Seal between a robot's junction box and its flat steel lid. Splashing coolant and dust must stay out, and the lid is opened now and then for service.

Coordinates in mm on the rim face. The outer edge runs through (−135, 36), (135, 36), (135, 318), (−222, 318), (−222, 152) and (−135, 152), with corners rounded at 10. The rim is 14 wide, its inside corners rounded at 16.

M5 lid screws stand at (−125, 46), (0, 43), (125, 46), (128, 177), (125, 308), (−44, 311), (−212, 308) and (−212, 162). Each passes through a steel spacer, 8 across and 2 high, on which the 4 mm lid comes to rest. 1,000 a year.

With up to 169 mm between screws, a 4 mm lid can't press a hard seal evenly. Closed-cell foam follows the rim at low force and soaks up no coolant.

The spacers fix the closed gap at 2 mm. I take 3 mm foam, so it is squeezed by a third wherever the lid lies flat, however hard the screws are tightened.

The outline follows the rim: 10 mm corner radii outside, a 14 mm band, and 16 mm radii inside, so that no foam hangs into the box. Eight 8 mm holes fit round the spacers. At the three screws away from the corners this leaves 3 mm of foam on either side, the narrowest places in the band.

It is cut in one piece from sheet, which leaves no joint to leak.

The model, in build123d:

```python
"""Box gasket."""

import math
from collections import namedtuple
from build123d import *

ONE = [(0, 0)]
Metric = namedtuple("Metric", "pitch clear sink head key")
M = {3: Metric(0.5, 3.4, 6.5, 5.5, 2.5), 4: Metric(0.7, 4.5, 8, 7, 3), 5: Metric(0.8, 5.5, 10, 8.5, 4), 6: Metric(1, 6.6, 11, 10, 5),
     8: Metric(1.25, 9, 14, 13, 6), 10: Metric(1.5, 11, 18, 16, 8), 12: Metric(1.75, 13.5, 20, 18, 10), 16: Metric(2, 17.5, 26, 24, 14),
     20: Metric(2.5, 22, 44, 30, 17), 18: Metric(1.5, 19, 24, 23, 8), 25: Metric(1.5, 26, 36, 30, 0)}
Holes = namedtuple("Holes", "kind face spots d depth")
BOX_OUTLINE = [(-135, 36), (135, 36), (135, 318), (-222, 318), (-222, 152), (-135, 152)]
BOX_WALL = 14
GASKET_FREE, SPACER_D = 3, 8  # spacers stop the lid when the foam is squeezed by a third
LID_SPOTS = [(-125, 46), (0, 43), (125, 46), (128, 177), (125, 308), (-44, 311), (-212, 308), (-212, 162)]
LOW = (Align.CENTER, Align.CENTER, Align.MIN)
CUT = Mode.SUBTRACT


def outline(points, radius=0, plane=Plane.XY):
    if sum(a[0] * b[1] - a[1] * b[0] for a, b in zip(points, points[1:] + points[:1])) < 0:
        points = points[::-1]
    with BuildSketch(plane) as sketch:
        Polygon(*points, align=None)
        if radius:
            fillet(sketch.vertices(), radius)
    return sketch.sketch


def rod(d, z0, z1, at=Pos(), mode=Mode.ADD, spots=ONE):
    with Locations(*[at * Pos(x, y, min(z0, z1)) for x, y in spots]):
        Cylinder(d / 2, abs(z1 - z0), align=LOW, mode=mode)


def drill(patterns):
    """Cuts hole patterns; a tapped hole is drilled two pitches deeper than its thread."""
    cutters = []
    for h in patterns:
        with BuildPart(mode=Mode.PRIVATE) as cutter:
            rod(h.d, 0, h.depth if h.kind == "sink" else -h.depth)
            if h.kind == "tap":
                rod(core_d(h.d), 0, -h.depth - 2 * M[h.d].pitch)
        cutters += [h.face * Pos(*spot) * cutter.part for spot in h.spots]
    if cutters:
        add(cutters, mode=CUT, clean=False)


def core_d(screw):
    return {8: 6.8, 12: 10.2}.get(screw, screw - M[screw].pitch)


def plate(points, t, radius=0, holes=()):
    with BuildPart() as part:
        extrude(outline(points, radius), t)
        drill(holes)
    return part.part


def through(t, spots, d):
    return Holes("drill", Pos(0, 0, t), spots, d, t + 1)


def inset(points, by):
    """A polygon with each side moved inward."""
    turn = math.copysign(1, sum(a[0] * b[1] - a[1] * b[0] for a, b in zip(points, points[1:] + points[:1])))
    ways = [(Vector(b) - Vector(a)).normalized() for a, b in zip(points, points[1:] + points[:1])]
    moved = [Vector(p) + Vector(0, 0, turn).cross(a + b) / (1 + a.dot(b)) * by for p, a, b in zip(points, ways[-1:] + ways, ways)]
    return [(v.X, v.Y) for v in moved]


with BuildPart() as part:
    add(plate(BOX_OUTLINE, GASKET_FREE, 10, [through(GASKET_FREE, LID_SPOTS, SPACER_D)]))
    extrude(outline(inset(BOX_OUTLINE, BOX_WALL), 16), GASKET_FREE, mode=CUT)

result = part.part
```
